When a robot joint loses power, a small pin must rise between the spokes of a wheel on the motor shaft and stop it. Heights count from the floor of the 8 mm well that it stands in. A guide with a 7 mm bore reaches from 4.2 to 10.3 mm, and the wheel, 2 mm thick, turns from 11 mm up; its spokes end 1.7 mm short of the pin's axis. A spring 4.5 mm across lifts the pin from the well's floor with 0.35 to 0.52 N. A solenoid's 1.5 mm pusher, above the wheel, holds it down with its tip at 14.3 mm, and must always reach its own stop first. A caught spoke pushes sideways with up to 170 N. Joints work at any attitude; 9,000 pins a year.

The pin must slide freely on a weak spring and yet take a blow, so it is a light, hard piston: turned from C45, hardened to 48 HRC, its body ground to 6.95 mm for 0.025 mm of play a side.

A collar of 7.7 mm stops under the guide after 2.8 mm of rise, so the pin can't leave it. The body then stands 2.8 mm out of the guide and covers nearly the wheel's full thickness. Held down, its top is level with the guide, 0.7 mm under the wheel, and 0.6 mm stays free below, so the pusher always reaches its stop.

Above the body a neck of 2.5 mm reaches up to the pusher; spokes pass it with 0.45 mm to spare.

A 5 mm bore houses the spring and brings the pin to about 2 g, or 0.02 N against the spring's 0.35 N. At the guide's mouth 170 N on a 1.7 mm lever gives only 12 MPa. A 1 mm vent lets air in under the rising pin.

CAD program (build123d, mm):

```python
"""Brake pin. z = 0 is its lower end, 0.6 mm above the well's floor while the pin is held down."""

import math
from build123d import *

PIN_D = 7
PIN_BODY = 9.7
PIN_COLLAR_D = 7.7
PIN_COLLAR = 0.8
PIN_NECK_D = 2.5
PIN_NECK = 4
PIN_BORE_D = 5
PIN_BORE = 7.7
UP = (Align.CENTER, Align.CENTER, Align.MIN)


def outline(corners):
    """Corners are (r, z), (r, z, chamfer) or (r, z, -radius). Gives each point with the centre of the arc that leads to it, or None after a line."""
    points, out = [Vector(c[0], c[1]) for c in corners], []
    for k, (p, corner) in enumerate(zip(points, corners)):
        if len(corner) == 2:
            out.append((p, None))
            continue
        back, on = (points[k - 1] - p).normalized(), (points[(k + 1) % len(points)] - p).normalized()
        half, size = math.acos(back.dot(on)) / 2, corner[2]
        leg = size if size > 0 else -size / math.tan(half)
        out += [(p + back * leg, None), (p + on * leg, None if size > 0 else p - (back + on).normalized() * size / math.sin(half))]
    return out


def section(corners, plane=Plane.XZ):
    path = outline(corners)
    with BuildSketch(plane) as sketch:
        with BuildLine():
            for (a, _), (b, centre) in zip(path, path[1:] + path[:1]):
                if centre is None:
                    Line(a, b)
                else:
                    ThreePointArc(a, centre + ((a + b) / 2 - centre).normalized() * (a - centre).length, b)
        make_face()
    return sketch.sketch


def pin_profile():
    r, neck, top = PIN_D / 2 - 0.025, PIN_NECK_D / 2, PIN_BODY + PIN_NECK
    return [(0, PIN_BORE), (PIN_BORE_D / 2, PIN_BORE), (PIN_BORE_D / 2, 0), (PIN_COLLAR_D / 2, 0), (PIN_COLLAR_D / 2, PIN_COLLAR), (r, PIN_COLLAR), (r, PIN_BODY, 0.15),
            (neck, PIN_BODY, -0.5), (neck, top, 0.2), (0, top)]


PIN_VENT_D, PIN_VENT_X = 1, 2.25  # lets the air in under the pin as it rises

with BuildPart() as part:
    revolve(section(pin_profile()), Axis.Z)
    with Locations((PIN_VENT_X, 0, PIN_BORE - 0.5)):
        Cylinder(PIN_VENT_D / 2, PIN_NECK, align=UP, mode=Mode.SUBTRACT)

result = part.part
```
